- Upper closure of an air-filled electronics housing for 600 bar of seawater, proof-tested at 750.
- Tube: 150 mm outside. From its end a 126 mm seat runs 31.5 mm deep to a shoulder, where the bore drops to 104 mm. Its end face has six M4 threads on a 138 mm circle.
- Seals: two O-rings 120 x 3.5 mm, each with a 1.4 mm back-up ring on the dry side.
- In the centre: a wet-mate connector, 1/2-20 UNF.
- Also a vent plug, M10 x 1, with a 12 x 2 mm O-ring under its head, and three M5 pillars, one of which anchors the ties that lock the connector's sleeve.
- Coiled leads begin 34 mm below the tube's end.
- It must come out again against its tight seals; 3 a year.

The sea presses on the 126 mm seal circle with 748 kN. The lid is turned from a disc of titanium grade 5 (yield 830 MPa), with a 12 mm flange and a 32 mm spigot. As a plate 44 mm thick on a support of 57 mm radius, it sees 1.24 × 60 × 57² / 44² = 125 MPa. The ports raise that locally, so the proof test must confirm it.

The spigot is 0.5 mm longer than the seat is deep. It alone bears, and the flange's seam stays open. Two grooves, 6.1 mm wide, hold an O-ring and its back-up ring each; their 120.4 mm root squeezes the cord by 20%.

The connector's port is central and the vent off centre. The vent's ring groove has an inner wall, against which the sea presses the ring. Three M5 jacking holes lie between the six screw holes, over the tube's end face, and push the lid out evenly.

The part in CadQuery (millimetres):

```python
"""Lid."""

from math import cos, radians, sin
import cadquery as cq

PORT_D, PORT_PITCH = 12.7, 1.27  # 1/2-20 UNF port for a wet-mate bulkhead connector
CYL_D = 150
CAP_BORE = 126
CAP_T, CAP_SPIGOT, CAP_PLAY, CAP_GROOVES, GROOVE_W, GROOVE_DEPTH = 12, 32, 0.08, (3, 12), 4.7, 2.8  # O-rings 120 x 3.5
BACKUP_T = 1.4  # each of them has a back-up ring on its dry side, which shuts the gap that the sea would press it into
JACK_D, JACK_COUNT, JACK_FIRST = 5, 3, 45  # threads for screws that jack a cap out against its O-rings
CAP_CIRCLE, CAP_SCREWS, CAP_FIRST, CAP_SINK, CAP_SINK_D = 138, 6, 15, 4.2, 7.5
VENT_AT = (-40, -18)
VENT_GROOVE = (12, 17, 1.6)  # bore, outside, depth: the sea presses the ring against the inner wall
POSTS_AT = [(-29, 0), (30, 19), (-57, 0)]
PITCH = {3: 0.5, 4: 0.7, 5: 0.8, 6: 1, 8: 1.25, 10: 1.5}
CLEAR = {3: 3.4, 4: 4.5, 5: 5.5, 6: 6.6, 8: 9, 10: 11}
EDGE_BREAK = 0.3


def polar(radius, angle):
    return radius * cos(radians(angle)), radius * sin(radians(angle))


def ring_of(radius, count, first=0):
    return [polar(radius, first + k * 360 / count) for k in range(count)]


def tap_drill(d, pitch=None):
    return round(round((d - (pitch or PITCH[d])) / 0.05 + 0.01) * 0.05, 2)


def drilled_depth(d, depth, pitch=None):
    return depth + 3 * (pitch or PITCH[d])


def tapped(body, points, d, depth, pitch=None):
    """A blind thread, and its core hole three pitches deeper."""
    return body.pushPoints(points).cboreHole(tap_drill(d, pitch), d, depth, drilled_depth(d, depth, pitch))


def spin(outline):
    """Revolves (radius, z) corners about the z axis."""
    return cq.Workplane("XZ").polyline(outline).close().revolve(360, (0, 0, 0), (0, 1, 0))


def seal_groove(start, width, root, outer):
    """A groove with its edges broken."""
    r, R, end = root / 2, outer / 2, start + width
    return spin([(r, start), (R - EDGE_BREAK, start), (R, start - EDGE_BREAK), (R, end + EDGE_BREAK), (R - EDGE_BREAK, end), (r, end)])


CAP_HOLES = ring_of(CAP_CIRCLE / 2, CAP_SCREWS, CAP_FIRST)
JACK_HOLES = ring_of(CAP_CIRCLE / 2, JACK_COUNT, JACK_FIRST)
CAP_THREADS = dict(port=18, ear=6, spacer=7, vent=12, post=10, bulkhead=14)


def cap_outline(outer, thick, spigot_d, spigot):
    """The flange stands on z = 0 and the spigot points down."""
    R, r = outer / 2, spigot_d / 2
    return [(0, -spigot), (r - 1, -spigot), (r, 1.5 - spigot), (r, 0), (R - 0.5, 0), (R, 0.5), (R, thick - 1), (R - 1, thick), (0, thick)]


CAP_OUTLINE = cap_outline(CYL_D, CAP_T, CAP_BORE - CAP_PLAY, CAP_SPIGOT)
CAP_ROOT = CAP_BORE - 2 * GROOVE_DEPTH
CAP_CUTS = [(-z - GROOVE_W - BACKUP_T, GROOVE_W + BACKUP_T, CAP_ROOT) for z in CAP_GROOVES]


def cap_blank():
    cap = spin(CAP_OUTLINE)
    for cut in CAP_CUTS:
        cap = cap.cut(seal_groove(*cut, CAP_BORE))
    return (
        cap.faces(">Z").workplane(origin=(0, 0, CAP_T))
        .pushPoints(CAP_HOLES).cboreHole(CLEAR[4], CAP_SINK_D, CAP_SINK)
        .pushPoints(CAP_HOLES).cskHole(CLEAR[4], CAP_SINK_D + 2 * EDGE_BREAK, 90)
        .pushPoints(JACK_HOLES).cskHole(JACK_D, JACK_D + 2 * EDGE_BREAK, 90)
    )


lid = (
    cap_blank()
    .pushPoints([(0, 0)]).cboreHole(tap_drill(PORT_D, PORT_PITCH), PORT_D, CAP_THREADS["bulkhead"])
    .pushPoints([VENT_AT]).cboreHole(tap_drill(10, 1), 10, CAP_THREADS["vent"])
    .moveTo(*VENT_AT).circle(VENT_GROOVE[1] / 2).circle(VENT_GROOVE[0] / 2).cutBlind(-VENT_GROOVE[2])
)
lid = tapped(lid, POSTS_AT, 5, CAP_THREADS["post"])

result = lid
```
